- Frames and holds a touchscreen on the sheet-metal console of a rented hospital machine.
- Datum: centre of the screen, on the console plate's front face.
- Screen: 127 × 99 × 6 mm, with a 5.7 inch picture in 4:3 format.
- Foam gaskets, 1.5 mm thick and 4.5 mm wide, lie under and over the screen's edge. Each should be squeezed by a third.
- Four M3 studs stand 4.5 mm out of the plate at 100 × 118 mm (x by y). Nothing may show at the front.
- Plate: 160 mm wide; it ends at y = -80 and +108 mm.
- Wiped with disinfectant after every job, knocked in vans, pushed by hand with 50 N.
- 400 a year; no money for a mould.

Without a mould, milling is the direct way to get a stiff frame with blind threads. 6061-T6 cuts cleanly, and black anodising stands up to wiping.

The screen and two squeezed gaskets need 6 + 2 × 1 = 8 mm, so the pocket is 8 mm deep. It measures 128 × 100 mm, half a millimetre clear all round. The front is 2 mm thick, which makes 10 mm overall.

A 5.7 inch 4:3 picture is about 116 × 87 mm, so the window is 116 × 88 mm. The remaining lip laps the screen by 5.5 mm and covers the gasket. A 1.5 mm bevel lets a cloth and a finger reach the edge.

The outline, 152 × 136 mm, leaves 18 mm beside the pocket where the studs enter, with the threads in its middle. They are 5.5 mm deep and drilled to 7 mm, so the front stays closed.

The part in build123d (millimetres):

```python
"""Screen bezel."""

from build123d import *

UP = (Align.CENTER, Align.CENTER, Align.MIN)
BEZEL = (152, 136)
BEZEL_H = 10
BEZEL_CORNER = 6
BEZEL_ROUND = 3
WINDOW = (116, 88)
WINDOW_BEVEL = 1.5
SCREEN_POCKET = (128, 100)
POCKET_H = 8
POCKET_CORNER = 4
BEZEL_HOLES, BEZEL_THREAD = (100, 118), 5.5

with BuildPart() as bezel:
    with BuildSketch():
        RectangleRounded(*BEZEL, BEZEL_CORNER)
    extrude(amount=BEZEL_H)
    fillet(bezel.edges().group_by(Axis.Z)[-1], BEZEL_ROUND)
    with BuildSketch():
        RectangleRounded(*WINDOW, POCKET_CORNER)
    extrude(amount=BEZEL_H, mode=Mode.SUBTRACT)
    chamfer(bezel.faces().sort_by(Axis.Z)[-1].inner_wires()[0].edges(), WINDOW_BEVEL)
    with BuildSketch():
        RectangleRounded(*SCREEN_POCKET, POCKET_CORNER)
    extrude(amount=POCKET_H, mode=Mode.SUBTRACT)
    with GridLocations(*BEZEL_HOLES, 2, 2):
        Cylinder(3 / 2, BEZEL_THREAD, align=UP, mode=Mode.SUBTRACT)
        Cylinder(2.5 / 2, BEZEL_THREAD + 1.5, align=UP, mode=Mode.SUBTRACT)

result = bezel.part
```
